The part moves air for a suction fan. All lengths are in mm down the shaft from the motor's face.

- Shaft: 3.175 mm, with a flat 1.2 from its axis. The flat starts with a step at 5.8; a retaining clip sits at 13.2.
- Shroud: a flat ring with an inlet of 13 mm radius, its inner face at 11.7. It will be welded to this part and can be grooved 0.7 deep to suit.
- Fixed vanes end at 3.8, the motor's boss, 13 across, at 4.0, and the heads of its two screws, 12.5 from the axis, at 4.4. The surrounding wall has a radius of 38.2.
- Duty: about 3,900 Pa at 24,700 rpm; top speed 30,000 rpm, anticlockwise seen from the motor; torque up to 30 mN m.
- The air is damp and may carry fine lint.
- The welded pair must be balanced to G6.3.
- 100,000 a year.

Pressure comes from edge speed, so I use most of the room: 73 mm across, which leaves 1.7 mm to the wall. At 30,000 rpm the edge runs at 115 m/s, and rim stress is about 1,360 x 115² = 18 MPa. Moulded PA6-GF30 suits that load better than an unfilled plastic.

Nine blades curve backward through 55 degrees, in a passage 5 mm high. They taper from 1.3 to 1.1 mm so that they leave the mould. Their ends reach 0.7 mm into the shroud's grooves, which centre it for welding.

The hub's bore is 0.035 mm smaller than the shaft and has a flat, so torque doesn't depend on the press fit alone. The shaft's step and the clip hold it endways.

A ring 1.2 mm wide and 0.7 mm high stands on the back at the full radius. Material is trimmed from it to balance the pair, without touching the 1.5 mm back plate.

The model, in OpenSCAD:

```openscad
// Impeller. Back plate, hub and blades. Z points up the shaft to the motor, whose face is at Z = 36.
// Once the shroud is welded on, the ring on its back is trimmed until it is balanced to grade G6.3.

$fn = 192;
eps = 0.01;

INLET_R = 13;
FAN_SHAFT_D = 3.175;
FAN_FLAT = 1.2;
IMPELLER_R = 36.5;
BLADES = 9;
BLADE_T = 1.3;
BLADE_SWEEP = 55;
SHROUD_Z = 22.8;
IMPELLER_Z = 29.3;
IMPELLER_T = 1.5;
BLADE_FOOT_T = 1.1;
WELD_DEPTH = 0.7;
TRIM_RING = [1.2, 0.7];
IMPELLER_BORE = FAN_SHAFT_D - 0.035;

HUB_FOOT_R = 3.2;
HUB_R = 3.5;
HUB_FILLET = 1.5;

top = IMPELLER_Z + IMPELLER_T;
foot = SHROUD_Z + IMPELLER_T - WELD_DEPTH;
ring_w = TRIM_RING[0];
ring_h = TRIM_RING[1];

function polar(r, angle) = [r * cos(angle), r * sin(angle)];

// Centre of the circle through three points.
function arc_centre(a, b, c) =
    let (sq = [a * a, b * b, c * c],
         dx = [c[0] - b[0], a[0] - c[0], b[0] - a[0]],
         dy = [b[1] - c[1], c[1] - a[1], a[1] - b[1]],
         d = 2 * ([a[0], b[0], c[0]] * dy))
    [sq * dy / d, sq * dx / d];

// Back plate and hub, with the trim ring and the fillet under the plate.
module plate() {
    draft = atan((HUB_R - HUB_FOOT_R) / (IMPELLER_Z - SHROUD_Z));
    fillet_centre = [HUB_R - HUB_FILLET * tan(draft) + HUB_FILLET / cos(draft),
                     IMPELLER_Z - HUB_FILLET];
    steps = 24;
    rotate_extrude()
        polygon(concat(
            [[0, SHROUD_Z], [HUB_FOOT_R, SHROUD_Z]],
            [for (i = [0:steps])
                fillet_centre + polar(HUB_FILLET, 180 - draft - (90 - draft) * i / steps)],
            [[IMPELLER_R, IMPELLER_Z],
             [IMPELLER_R, top + ring_h],
             [IMPELLER_R - ring_w, top + ring_h],
             [IMPELLER_R - ring_w - 0.1, top],
             [4.4, top],
             [4.3, top + ring_h],
             [0, top + ring_h]]
        ));
}

// A backward-curved blade, thinner at its foot, with round ends.
module blade() {
    inner = INLET_R + 2.5;
    outer = IMPELLER_R - 1.2;
    p_in = polar(inner, 0);
    p_mid = polar((inner + outer) / 2, -0.6 * BLADE_SWEEP);
    p_out = polar(outer, -BLADE_SWEEP);
    centre = arc_centre(p_in, p_mid, p_out);
    arc_r = norm(p_in - centre);
    a_in = atan2(p_in[1] - centre[1], p_in[0] - centre[0]);
    a_out = atan2(p_out[1] - centre[1], p_out[0] - centre[0]);
    blade_top = IMPELLER_Z + eps;

    translate([centre[0], centre[1], 0]) {
        rotate([0, 0, a_out])
            rotate_extrude(angle = a_in - a_out)
                polygon([
                    [arc_r - BLADE_FOOT_T / 2, foot],
                    [arc_r + BLADE_FOOT_T / 2, foot],
                    [arc_r + BLADE_T / 2, blade_top],
                    [arc_r - BLADE_T / 2, blade_top]
                ]);
        for (a = [a_in, a_out])
            rotate([0, 0, a])
                translate([arc_r, 0, foot])
                    cylinder(h = blade_top - foot, r1 = BLADE_FOOT_T / 2, r2 = BLADE_T / 2, $fn = 48);
    }
}

module flatted_bore(d, flat) {
    difference() {
        circle(d = d);
        translate([flat, -d])
            square(2 * d);
    }
}

difference() {
    union() {
        plate();
        for (k = [0:BLADES - 1])
            rotate([0, 0, 360 / BLADES * k])
                blade();
    }

    translate([0, 0, SHROUD_Z - eps])
        linear_extrude(height = top - SHROUD_Z + eps)
            flatted_bore(IMPELLER_BORE, FAN_FLAT);

    // Lead-in at the motor end of the bore.
    rotate_extrude()
        polygon([
            [0, top - 0.6],
            [IMPELLER_BORE / 2, top - 0.6],
            [IMPELLER_BORE / 2 + 0.4, top],
            [IMPELLER_BORE / 2 + 0.45, top + ring_h],
            [IMPELLER_BORE / 2 + 0.45, top + ring_h + eps],
            [0, top + ring_h + eps]
        ]);
}
```
